Fixed body of a pneumatic slide, 600 a year. Datums: x carriage centreline, y body's rear face, z machine plate.

Piston: 25 mm, 8 bar, at x28/z17. Gland: air groove y234–240, 26 mm flange from y244.2, circlip y246. Wiper cap 27×5.5 in front; plug collar 27×2 behind.
Clamp: 20 mm shank from +x at y259/z17 to x8.5, 21 mm head beyond x47, M4 lock screw from the front at x10.5.
Rail: 24×110 on z32.5 from y165; M4 at x3, y178/210/230/250/268.
Carriage: 48 wide above z33.8; its stop lug, x-22.7 to 7, sweeps z16.3 to y164; the lug's 14 mm stop cartridge, at x-14/z25, runs on to y178.5.
Stop block: 17.5×26×16.2, 1.2 kN, 6 mm screws at z24, y134.5/148.5 or y184.5/198.5.
Rear block (x/z): M5 at -27/5.5, 43/5.5, 14.5/27.5; 4 mm dowels -29.25/38, 1/6; front-chamber air 12/8.
Machine: M5 at x0, y100/120/140/200/220/240; M6 at y60/80/180/260; 9 mm sleeves.
Two round 4 mm switches. Yoke stops at y283.

Nearly everything here runs along the stroke: bore, carriage channel, switch slots and the passage for the front chamber's air. That suits an extrusion in 6063-T6, cut to 275.5 mm and machined where the neighbours sit. The bore is reamed, honed and anodised, which gives the piston seal a hard surface.

The outside follows the bore at 20 mm radius, so the switches lie close to the piston. The wall under their slots is 2.75 mm, and 8 bar puts 0.8 × 12.5 / 2.75 = 3.6 MPa on it.

The channel is 49 mm wide, 0.5 mm clear of the carriage on each side. A deeper gully on the left takes the stop block, and a milled trench makes room for the lug. The rail's seat is cut 0.8 mm into the floor, which leaves a shoulder to locate it.

At the front the side is cut back to x = 43.5, because the clamp's head would otherwise hit it. A 4 mm cross drilling links the air passage to the gland's groove.

CAD program (CadQuery, mm):

```python
"""Body, with its rear face at y = 0.

Constants ending in _Y or _END count from the rear block's rear face, 41 mm behind the body's; BODY_Y takes that off.
"""

import cadquery as cq
from math import cos, hypot, radians, sin, sqrt, tan

G18 = 9.728  # major diameter of G1/8, ISO 228
THREADS = {4: (0.7, 3.3), 5: (0.8, 4.2), 6: (1, 5), 14: (1, 13), G18: (0.907, 8.8)}  # pitch, tap drill
CLEARANCE = {4: 4.5, 5: 5.5, 6: 6.6}
DRILL_POINT = 140
REAM_STOCK = 0.2
REAM_RUN_OUT = 1
LEAD = 0.3
SEAT_D, SEAT_DEPTH = 9, 2.1
GRID = 20
DOWEL_PLAY, DOWEL_GRIP = 0.03, 0.02
STROKE, BORE = 150, 25
BORE_X, BORE_Z = 28, 17
LEFT, WALL_X, PORT_X, HEIGHT = -34, 33.5, 50, 47.5
FLUTE_Z, FLUTE_W, FLUTE_DEPTH = 43.75, 4.5, 1.3  # 120 degree flute along the port side
FLUTE = [(WALL_X, FLUTE_Z - FLUTE_W / 2), (WALL_X - FLUTE_DEPTH, FLUTE_Z), (WALL_X, FLUTE_Z + FLUTE_W / 2)]
FLOOR_Z, TRENCH_Z, TRENCH_X = 33.3, 15.5, 8  # floors under the carriage and under the stop lug
BLOCK_SCREWS = [(-27, 5.5), (43, 5.5), (14.5, 27.5)]
BLOCK_DOWELS = [(-29.25, 38), (1, 6)]
PASSAGE, PASSAGE_D = (12, 8), 4.2  # carries air to the front chamber
BLOCK_L = 41
BODY_Y, BODY_L = BLOCK_L, 275.5
BODY_END = BODY_Y + BODY_L
LEDGE_Z, CROWN_R, DIE_R = 24.5, 20, 0.5
CHANNEL_HALF, GULLY_X = 24.5, -6.3  # the gully clears the lower cartridge
SLOT_D, SLOT_MOUTH, SLOT_R, SLOT_ANGLES = 4.3, 3.2, 17.4, (57, 32.5)  # C-slots for round 4 mm switches
MOUNT_SEAT_D, MOUNT_SEAT_Z = 10, 9
BASE_THREAD = 10
BLOCK_THREAD = 11
CROSS_Y, CROSS_Z, CROSS_D = 279, 9, 4  # drilling from the port side, through the bore, into the passage
EXPANDER_D, EXPANDER_L = 6, 6.5  # a ball expander shuts the drilling
PASSAGE_END, PASSAGE_SCREW_L = 289, 6  # an M5 screw plug shuts the passage between the drilling and the clamp
CARRIAGE_Y = 52.5
CARRIAGE_L = 274
RAIL_HALF = 12
FIRST_HOLE = CARRIAGE_L - 5.5
ACCESS_HOLES = [FIRST_HOLE - GRID * k for k in (2, 3, 4, 7, 8, 9)]
MOUNT_Y = sorted(CARRIAGE_Y + y for y in ACCESS_HOLES)  # M5 through-bolts, each under its access hole with the slide retracted
BASE_THREAD_Y = [MOUNT_Y[0] + GRID * k for k in (-2, -1, 4, 8)]  # M6 in the mounting face
RAIL_Y = 206
RAIL_Z = 32.5
RAIL_SCREWS, RAIL_THREAD = [(3, y) for y in (13, 45, 65, 85, 103)], 10.5  # between the mounting bolts
TRENCH_END = RAIL_Y - 0.5
LOWER_STOP = (-14, 25)
CARTRIDGE_L = 70
BUFFER_NOSE = 2.5
LOWER_STOP_Y = -3
ANVIL_Y = LOWER_STOP_Y + CARTRIDGE_L + BUFFER_NOSE + STROKE  # the stop block
ANVIL_Z = 24
ANVIL_HOLES, ANVIL_PLACES = (6, 20), (0, -50)  # two shoulder screws through the plain side; the second place cuts the stroke to 100
SHOULDER_D = 6
SHOULDER_SEAT_D = 10.5
SHOULDER_SEAT = 4.6
COLLAR_D = 27
COLLAR_T = 2
GLAND_Y, GLAND_L, GLAND_STEP, GLAND_SEAT_D = 260, 27, 25.2, 26
GLAND_LEAD = 0.45  # the gland stops in the lead-in of its O-ring
CIRCLIP_Y = GLAND_Y + GLAND_L
CIRCLIP_GROOVE_D = 27.2
CIRCLIP_GROOVE_W = 1.3
CAP_SEAT_D = 27
CAP_L = 5.5
CLAMP_Y = 300
CLAMP_SEAT_D = 20
CLAMP_FACE_X, CLAMP_FACE_Y = 43.5, 288  # the body's side is cut back round the clamp
CLAMP_FOOT = -19.5
CLAMP_SEAT_DEPTH = CLAMP_FACE_X - BORE_X - CLAMP_FOOT + 0.3  # the clamp finds its place on the rod before it is locked
KEY_AT = -17.5
KEY_FLOOR = 9
X, Y, Z = cq.Vector(1, 0, 0), cq.Vector(0, 1, 0), cq.Vector(0, 0, 1)


def facing(origin, way):
    """A place whose z points along way."""
    return cq.Location(cq.Plane(origin=origin, normal=way))


def on_end(spots, y):
    """Points (x, z) of the cross-section, at y."""
    return [(x, y, z) for x, z in spots]


def pilot_depth(d, depth):
    return depth + 2.5 * THREADS[d][0]


def point_length(d):
    return d / 2 / tan(radians(DRILL_POINT / 2))


def hole(body, spots, way, d, depth, lead=0, point=False):
    """Holes from spots along way, with a 45 degree lead-in and a flat floor or the drill's point."""
    mouth = [(d / 2 + lead, 0), (d / 2, lead)] if lead else [(d / 2, 0)]
    tip = depth + point_length(d) if point else depth
    drill = (
        cq.Workplane("XZ")
        .polyline([(0, 0), *mouth, (d / 2, depth), (0, tip)])
        .close()
        .revolve(360, (0, 0), (0, 1))
        .val()
    )
    for spot in spots:
        body = body.cut(cq.Workplane(obj=drill.moved(facing(spot, way))))
    return body


def tapped(body, spots, way, d, depth):
    body = hole(body, spots, way, THREADS[d][1], pilot_depth(d, depth), point=True)
    return hole(body, spots, way, d, depth)


def dowel_hole(body, spots, way, d, depth):
    body = hole(body, spots, way, round(d - REAM_STOCK, 1), depth + REAM_RUN_OUT, point=True)
    return hole(body, spots, way, d, depth, LEAD)


def near(edges, *spots):
    """The lengthwise edges nearest to points (x, z) of the cross-section."""
    return [min(edges, key=lambda e: hypot(e.Center().x - x, e.Center().z - z)) for x, z in spots]


def crown(radius):
    """Where an arc about the bore leaves the ledge, its middle, and where it meets the wall."""
    return [(BORE_X + sqrt(radius**2 - (LEDGE_Z - BORE_Z) ** 2), LEDGE_Z), round_bore(radius, 45), (WALL_X, BORE_Z + sqrt(radius**2 - (WALL_X - BORE_X) ** 2))]


def round_bore(radius, angle):
    return BORE_X + radius * cos(radians(angle)), BORE_Z + radius * sin(radians(angle))


def profile():
    """The extruded profile, with its switch slots, bore and passage."""
    ledge, middle, wall = crown(CROWN_R)
    channel = [(CHANNEL_HALF, HEIGHT), (CHANNEL_HALF, FLOOR_Z), (GULLY_X, FLOOR_Z), (GULLY_X, TRENCH_Z), (-CHANNEL_HALF, TRENCH_Z), (-CHANNEL_HALF, HEIGHT)]
    body = (
        cq.Workplane("XZ")
        .moveTo(*ledge)
        .threePointArc(middle, wall)
        .polyline([*FLUTE, (WALL_X, HEIGHT), *channel, (LEFT, HEIGHT), (LEFT, 0), (PORT_X, 0), (PORT_X, LEDGE_Z)], includeCurrent=True)
        .close()
        .extrude(-BODY_L)
    )
    corners = near(body.edges("|Y").vals(), ledge, wall, (WALL_X, HEIGHT), *channel, (LEFT, HEIGHT), (PORT_X, LEDGE_Z))
    body = body.newObject(corners).fillet(DIE_R)
    for angle in SLOT_ANGLES:
        x, z = round_bore(SLOT_R, angle)
        slot = (
            cq.Workplane("XZ")
            .transformed(offset=(x, z, 0), rotate=(0, 0, angle))
            .circle(SLOT_D / 2)
            .extrude(-BODY_L)
            .moveTo(SLOT_D / 2, 0)
            .rect(SLOT_D, SLOT_MOUTH)
            .extrude(-BODY_L)
        )
        body = body.cut(slot)
    body = hole(body, [(BORE_X, 0, BORE_Z)], Y, BORE, BODY_L)
    return hole(body, on_end([PASSAGE], 0), Y, PASSAGE_D, BODY_L)


BASE_SEATS = [(0, y - BODY_Y, 0) for y in (*MOUNT_Y, *BASE_THREAD_Y)]
ANVIL_SEATS = [(LEFT, ANVIL_Y + place + y - BODY_Y, ANVIL_Z) for place in ANVIL_PLACES for y in ANVIL_HOLES]
RAIL_THREADS = [(x, RAIL_Y + y - BODY_Y, RAIL_Z) for x, y in RAIL_SCREWS]
BLOCK_DOWEL_D = 4
BLOCK_DOWEL_L = 12
TRENCH_R, CROSS_MOUTH, CROSS_L = 6.5, (PORT_X, CROSS_Y - BODY_Y, CROSS_Z), PORT_X - PASSAGE[0] + 1
KEY_SCREW, KEY_THREAD = (BORE_X + KEY_AT, BORE_Z), BODY_END - CLAMP_Y - KEY_FLOOR + 1
PASSAGE_THREAD = PASSAGE_SCREW_L + 1.5

body = profile()

# room for the stop lug, and the rail's seat against a shoulder
trench = (
    cq.Workplane("XY")
    .box(TRENCH_X - LOWER_STOP[0], TRENCH_END + TRENCH_R - BODY_Y, HEIGHT, centered=False)
    .edges("|Z and >X and >Y")
    .fillet(TRENCH_R)
    .translate((LOWER_STOP[0], 0, TRENCH_Z))
)
body = body.cut(trench)
rail_seat = cq.Workplane("XY").box(2 * RAIL_HALF, BODY_L, HEIGHT, centered=False).translate((-RAIL_HALF, 0, RAIL_Z))
body = body.cut(rail_seat)
body = tapped(body, RAIL_THREADS, -Z, 4, RAIL_THREAD)

# the stop block's two places
body = hole(body, ANVIL_SEATS, X, SHOULDER_D + DOWEL_PLAY, -CHANNEL_HALF - LEFT)
body = hole(body, ANVIL_SEATS, X, SHOULDER_SEAT_D, SHOULDER_SEAT)
body = hole(body, [(LEFT + SHOULDER_SEAT, y, z) for _, y, z in ANVIL_SEATS], X, SHOULDER_D + DOWEL_PLAY, 1, LEAD)

# mounting face
body = hole(body, BASE_SEATS[: len(MOUNT_Y)], Z, CLEARANCE[5], HEIGHT)
body = hole(body, [(0, y - BODY_Y, MOUNT_SEAT_Z) for y in MOUNT_Y], Z, MOUNT_SEAT_D, HEIGHT)
body = tapped(body, BASE_SEATS[len(MOUNT_Y) :], Z, 6, BASE_THREAD)
body = hole(body, BASE_SEATS, Z, SEAT_D, SEAT_DEPTH, LEAD)

# rear end
body = hole(body, [(BORE_X, 0, BORE_Z)], Y, COLLAR_D, COLLAR_T)
body = hole(body, [(BORE_X, COLLAR_T, BORE_Z)], Y, BORE, 1, 0.5)
body = tapped(body, on_end(BLOCK_SCREWS, 0), Y, 5, BLOCK_THREAD)
body = dowel_hole(body, on_end(BLOCK_DOWELS, 0), Y, BLOCK_DOWEL_D - DOWEL_GRIP, BLOCK_DOWEL_L / 2)

# front end: the seats of gland, circlip and wiper cap, and the clamp's cross bore
body = hole(body, [(BORE_X, BODY_L, BORE_Z)], -Y, CAP_SEAT_D, CAP_L, LEAD)
body = hole(body, [(BORE_X, BODY_L, BORE_Z)], -Y, GLAND_SEAT_D, BODY_END - GLAND_Y - GLAND_STEP)
body = hole(body, [(BORE_X, BODY_L - CAP_L, BORE_Z)], -Y, GLAND_SEAT_D, 1, 0.15)
body = hole(body, [(BORE_X, GLAND_Y + GLAND_STEP - BODY_Y, BORE_Z)], -Y, BORE, 1, GLAND_LEAD)
body = hole(body, [(BORE_X, CIRCLIP_Y - BODY_Y, BORE_Z)], Y, CIRCLIP_GROOVE_D, CIRCLIP_GROOVE_W)
clamp_face = cq.Workplane("XY").box(PORT_X, BODY_L, HEIGHT, centered=False).translate((CLAMP_FACE_X, CLAMP_FACE_Y - BODY_Y, 0))
body = body.cut(clamp_face)
body = hole(body, [(CLAMP_FACE_X, CLAMP_Y - BODY_Y, BORE_Z)], -X, CLAMP_SEAT_D, CLAMP_SEAT_DEPTH, LEAD)
body = tapped(body, on_end([KEY_SCREW], BODY_L), -Y, 4, KEY_THREAD)

# air to the front chamber
body = hole(body, on_end([PASSAGE], BODY_L), -Y, CLEARANCE[5], BODY_END - PASSAGE_END, point=True)
body = hole(body, on_end([PASSAGE], PASSAGE_END - BODY_Y), -Y, 5, PASSAGE_THREAD)
body = hole(body, [CROSS_MOUTH], -X, CROSS_D, CROSS_L)
body = hole(body, [CROSS_MOUTH], -X, EXPANDER_D, EXPANDER_L)

result = body
```
